The rear of a robot's elbow has a service window 85 mm wide, from 24 mm below the joint axis to 84 mm above it, which this cover has to shut against coolant mist; 300 are needed a year. Angles are those of the seat's normal above level rearward: the cast seat follows a 66 mm radius about the joint axis up to 20°, a 40 mm flat, then an 88 mm radius to the top, where it narrows to 57 mm at 67°, and it may stray by 0.8 mm under a soft seal held at 4 mm. M4 threads lie at 59° on the middle, 18 mm up the flat at ±48 mm, and at −55° at ±32 mm, and an M12 air fitting passes the flat 26 mm up and 28 mm to one side; side plates stand 67.5 mm from the middle.

The seat bends about parallel axes only, so a sheet can follow it with two rolled ends and a flat between. The cover is 2 mm 5052-H32, laser cut and rolled, with no forming die.

Its inside radii are the seat's plus the 4 mm seal: 70 mm below and 92 mm above. It runs from −70° to 67° and is 108 mm wide, so it overlaps the 85 mm window by 11.5 mm on each side and keeps 13.5 mm from the side plates. Toward the top it narrows along two arcs to 28 mm, which stays on the narrowing seat.

Five 4.5 mm holes take the screws, and a 12.4 mm hole on the flat takes the air fitting, where its sealing washer can lie level. The sheet is tumbled before painting, as hands meet its edges at each service.

CAD program (build123d, mm):

```python
"""Elbow cover."""

import math
from typing import NamedTuple
from build123d import *

LEAD_IN = 0.5
THICK_GASKET, FOAM = 4, 6  # on a seat that stays as cast: closed-cell EPDM foam, squeezed by 20 to 47 % where the seat strays 0.8
PITCH = {3: 0.5, 4: 0.7, 5: 0.8, 6: 1.0, 8: 1.25, 10: 1.5, 12: 1.75}
CLEAR = {3: 3.4, 4: 4.5, 5: 5.5, 6: 6.6, 8: 9, 10: 11}
COUNTERBORE = {3: 6.5, 4: 8, 5: 10, 6: 11}
DRILL_POINT = 140
ELBOW_R = 66
BACK_ANGLE, BACK_FLAT, BACK_R, BACK_TOP, BACK_BOTTOM = 20, 40, 88, 67, -70  # the back: an arc, a flat, then the barrel
BACK_HALF, BACK_TIP, BACK_T = 54, 14, 2  # its cover
AIR_D = 12


def polar(r, angle):
    return r * math.cos(math.radians(angle)), r * math.sin(math.radians(angle))


def lifted(places, height):
    return [place * Pos(0, 0, height) for place in places]


class Holes(NamedTuple):
    """Holes that run along each place's -z. kind: drill, flat, tap or ream; sink: a counterbore above the place (diameter, height)."""
    places: list
    d: float
    depth: float
    kind: str = "drill"
    sink: tuple = ()

    @property
    def drill(self):
        return {"tap": round(self.d - PITCH.get(self.d, 0) + 0.01, 1), "ream": round(self.d - 0.2, 1)}.get(self.kind, self.d)

    @property
    def drill_depth(self):
        return self.depth + {"tap": 2 * PITCH.get(self.d, 0), "ream": 1}.get(self.kind, 0)

    @property
    def point(self):
        return 0 if self.kind == "flat" else self.drill / 2 / math.tan(math.radians(DRILL_POINT / 2))


class Bore(NamedTuple):
    """A stepped bore along its place's -z: (diameter, depth) of each step. cored: the hole as cast."""
    place: Location
    steps: list
    cored: float

    def lead_in(self, k):
        d, depth = self.steps[k]
        above = self.steps[k - 1] if k else (math.inf, 0)
        return LEAD_IN * (depth - above[1] >= 3 and above[0] - d >= 3)


def clearance(places, size, depth, sink=0):
    return Holes(places, CLEAR[size], depth + 1, sink=(COUNTERBORE[size], sink) if sink else ())


def profile(points):
    """A half section (r, z) for a revolve about Z."""
    points = [p for k, p in enumerate(points) if math.dist(p, points[k - 1]) > 1e-6]
    with BuildSketch(Plane.XZ) as half:
        with BuildLine():
            Polyline(points, close=True)
        make_face()
    return half.sketch


def revolved(points):
    with BuildPart() as solid:
        revolve(profile(points), Axis.Z)
    return solid.part


def cut(*features):
    """Feature: holes and bores."""
    for feature in features:
        if isinstance(feature, Bore):
            points, top, places = [(0, 0)], 0, [feature.place]
            for k, (d, depth) in enumerate(feature.steps):
                lead = feature.lead_in(k)
                points += [(d / 2 + lead, -top), (d / 2, -top - lead), (d / 2, -depth)]
                top = depth
            points.append((0, -top))
        else:
            r, core, places = feature.d / 2, feature.drill / 2, feature.places
            sink, height = feature.sink or (feature.d, 1)
            points = [(0, height), (sink / 2, height), (sink / 2, 0), (r, 0), (r, -feature.depth), (core, -feature.depth), (core, -feature.drill_depth), (0, -feature.drill_depth - feature.point)]
        tool = revolved(points)
        with Locations(places):
            add(tool, mode=Mode.SUBTRACT)


BACK_CENTRE = Vector(polar(ELBOW_R - BACK_R, BACK_ANGLE)) + Vector(polar(BACK_FLAT, BACK_ANGLE + 90))


def on_back(angle, y=0, along=0):
    """A frame on the elbow's back where its normal stands at angle; along moves it up the flat."""
    x, z = BACK_CENTRE.X * (angle > BACK_ANGLE), BACK_CENTRE.Y * (angle > BACK_ANGLE)
    return Pos(x, y, z) * Rot(0, 90 - angle, 0) * Pos(-along, 0, BACK_R if angle > BACK_ANGLE else ELBOW_R)


BACK_FIXINGS, AIR_OUT = [(59, 0, 0), (BACK_ANGLE, 48, 18), (BACK_ANGLE, -48, 18), (-55, 32, 0), (-55, -32, 0)], (BACK_ANGLE, -28, 26)
BACK_SCREWS, AIR_OUT_AT = [on_back(*row) for row in BACK_FIXINGS], on_back(*AIR_OUT)
BACK_NOSE = math.radians(BACK_TOP - BACK_ANGLE) * (BACK_R + THICK_GASKET + BACK_T / 2)
BACK_NOSE_R = (BACK_NOSE**2 + (BACK_HALF - BACK_TIP) ** 2) / (2 * (BACK_HALF - BACK_TIP))
BACK_HOLES = clearance(lifted(BACK_SCREWS, THICK_GASKET + BACK_T), 4, THICK_GASKET + BACK_T)
lift = THICK_GASKET
thickness = BACK_T
port = AIR_D + 0.4
screws = BACK_HOLES

def across(place, half, t):
    with BuildSketch(Plane(place * Pos(0, 0, lift + thickness / 2) * Rot(0, 90, 0))) as section:
        Rectangle(t, 2 * half)
    return section.sketch

with BuildPart() as nose:
    revolve(across(on_back(BACK_ANGLE, 0, BACK_FLAT), BACK_HALF + 1, thickness), Axis((BACK_CENTRE.X, 0, BACK_CENTRE.Y), (0, -1, 0)), BACK_TOP - BACK_ANGLE)
    shares = [k / 8 for k in range(9)]
    loft([across(on_back(BACK_ANGLE + (BACK_TOP - BACK_ANGLE) * f + 1e-6), BACK_HALF - BACK_NOSE_R + math.sqrt(BACK_NOSE_R**2 - (f * BACK_NOSE) ** 2), 2 * FOAM) for f in shares], mode=Mode.INTERSECT)
with BuildPart() as sheet:
    start = across(on_back(BACK_ANGLE), BACK_HALF, thickness)
    revolve(start, Axis.Y, BACK_ANGLE - BACK_BOTTOM)
    extrude(start, BACK_FLAT + 0.01, dir=-Plane(on_back(BACK_ANGLE)).x_dir)
    add(nose.part)
    cut(screws, Holes(lifted([AIR_OUT_AT], lift + thickness), port, thickness + 1))

result = sheet.part
```
